Two equal side plates make the box spine of a grab's tine, 12 mm wide overall. Design the plate; 3,000 a year.

Datum is the tine's 4 mm pivot, x outward, y up.

- Rod pin boss: 8 mm round, at (14, −0.5). Keeper's boss: 4 mm round, at (18.9, −7.5).
- Blade: its outer face lies on an arc of 28 mm radius about (−7, −35.5), from 63° to −69°, with a 3.5 mm flat before it and a 30 mm one after it. The tine's tip is welded on from 17.5 mm along the latter, and the plates end there.
- Back: 1 mm sheet, outer radius 35.2 about (−2, −36), from 29° to −79°, then 15.4 mm straight on. Its tabs lie between 24° and 2 mm past 29°.
- Cross rib: 1.5 mm thick, its tabs 28.5 to 32.5 mm from the back's centre, parallel to the 29° line and 3.35 mm above it.

The cylinder loads the pivot with 167 N; the tip, at (−23, −72), sees 29 N.

The plate is the jig for its tine: most of its neighbours find their place on it. Laser-cut S235 does that cheaply in one flat profile, with 0.25 mm of play in slots and boss holes for welding.

The inner edge follows the blade. The outer one is an arc of 36 mm radius, so the back lies 0.8 mm inside it. Level with the arcs' centres the spine is 13 mm deep. There 29 N × 36 mm = 1,044 N·mm acts on two plates of 1.5 × 13 mm, about 12 MPa. The spine is weakest higher up, where the rib's slot lies close to the notch for the back's tab. Even if only the 4.5 mm of plate between slot and blade carried there, 29 N × 52 mm = 1,508 N·mm would give about 149 MPa, and S235 yields at 235 MPa.

At the pivot each plate bears 84 N on 1.5 × 4 mm, or 14 MPa, so 1.5 mm is enough without a boss. A 6 mm radius leaves 4 mm of steel round the hole. The pivot is reamed through both plates after welding, so that they share one line.

The model, in CadQuery:

```python
"""Tine side."""

from math import cos, radians, sin
import cadquery as cq

SHELL_T = 1
LIGHT_T = 1.5
TAB_PLAY = 0.25
PIN_D = 4
INSERT_D = 4  # the welded bosses that carry small threads
ROD_PIN = (14, -0.5)
BLADE_CENTRE = (-7, -35.5)
BLADE_R = 27
BLADE_FROM = 63
BLADE_TO = -69
BLADE_TOP_L = 3.5
BACK_CENTRE, BACK_R, BACK_FROM, BACK_TO, BACK_SUNK, BACK_TOP_L = (-2, -36), 36, 29, -79, 0.8, 2.6
SPINE_END = 17.5
TINE_RIB_TAB, BACK_TAB_FROM, BACK_TAB_L = (28.5, 32.5), 24, 2
BOSS_D = 8
KEEPER_L = 8.6
KEEPER_ANGLE = -55


def polar(centre, radius, angle, on=0.0):
    """A point on a circle, moved on along the tangent, anticlockwise."""
    a = radians(angle)
    return centre[0] + radius * cos(a) - on * sin(a), centre[1] + radius * sin(a) + on * cos(a)


def tab_slot(tab, thickness, offset=0.0):
    """The slot for a tab that runs along x from tab[0] to tab[1]."""
    return (
        cq.Workplane("XY")
        .center((tab[0] + tab[1]) / 2, offset)
        .rect(tab[1] - tab[0] + TAB_PLAY, thickness + TAB_PLAY)
        .extrude(LIGHT_T)
    )


BLADE_OUT = BLADE_R + SHELL_T
SPINE_FOOT = polar(BLADE_CENTRE, BLADE_OUT, BLADE_TO, -SPINE_END)
BACK_RUN = sum((a - b) * c for a, b, c in zip(SPINE_FOOT, polar(BACK_CENTRE, BACK_R, BACK_TO), polar((0, 0), 0, BLADE_TO, -1))) / cos(radians(BLADE_TO - BACK_TO))
KEEPER_SCREW = polar(ROD_PIN, KEEPER_L, KEEPER_ANGLE)
TINE_RIB_AT = BACK_TOP_L + LIGHT_T / 2
BACK_IN = BACK_R - BACK_SUNK - SHELL_T

root, heel = polar(BLADE_CENTRE, BLADE_OUT, BLADE_FROM, BLADE_TOP_L), polar(BACK_CENTRE, BACK_R, BACK_TO, -BACK_RUN)
part = (
    cq.Workplane("XY")
    .moveTo(*polar((0, 0), 6, 250))
    .lineTo(*root)
    .lineTo(*polar(BLADE_CENTRE, BLADE_OUT, BLADE_FROM))
    .threePointArc(polar(BLADE_CENTRE, BLADE_OUT, 0), polar(BLADE_CENTRE, BLADE_OUT, BLADE_TO))
    .lineTo(*SPINE_FOOT)
    .lineTo(*heel)
    .lineTo(*polar(BACK_CENTRE, BACK_R, BACK_TO))
    .threePointArc(polar(BACK_CENTRE, BACK_R, 0), polar(BACK_CENTRE, BACK_R, BACK_FROM))
    .lineTo(19.9, 0)
    .lineTo(18, 5.5)
    .lineTo(2.5, 9)
    .lineTo(0.5, 11.8)
    .lineTo(-1, 11.5)
    .lineTo(*polar((0, 0), 6, 155))
    .threePointArc(polar((0, 0), 6, (155 + 250) / 2), polar((0, 0), 6, 250))
    .close()
    .extrude(LIGHT_T)
)
# the three corners between the back and the top
part = part.edges("|Z").edges(cq.selectors.BoxSelector((2, -1, -1), (20.5, 9.5, LIGHT_T + 1))).fillet(2)

holes = (
    cq.Workplane("XY")
    .circle(PIN_D / 2)
    .moveTo(*ROD_PIN)
    .circle((BOSS_D + TAB_PLAY) / 2)
    .moveTo(*KEEPER_SCREW)
    .circle((INSERT_D + TAB_PLAY) / 2)
    .extrude(LIGHT_T)
)
rib_slot = (
    tab_slot(TINE_RIB_TAB, LIGHT_T, TINE_RIB_AT)
    .rotate((0, 0, 0), (0, 0, 1), BACK_FROM)
    .translate((*BACK_CENTRE, 0))
)
floor, start, end = BACK_IN - TAB_PLAY, (BACK_TAB_FROM, -TAB_PLAY / 2), (BACK_FROM, BACK_TAB_L + TAB_PLAY / 2)
back_notch = (
    cq.Workplane("XY")
    .polyline([polar(BACK_CENTRE, r, *at) for r, at in ((floor, start), (BACK_R + 3, start), (BACK_R + 3, end), (floor, end))])
    .close()
    .extrude(LIGHT_T)
)

result = part.cut(holes).cut(rib_slot).cut(back_notch)
```
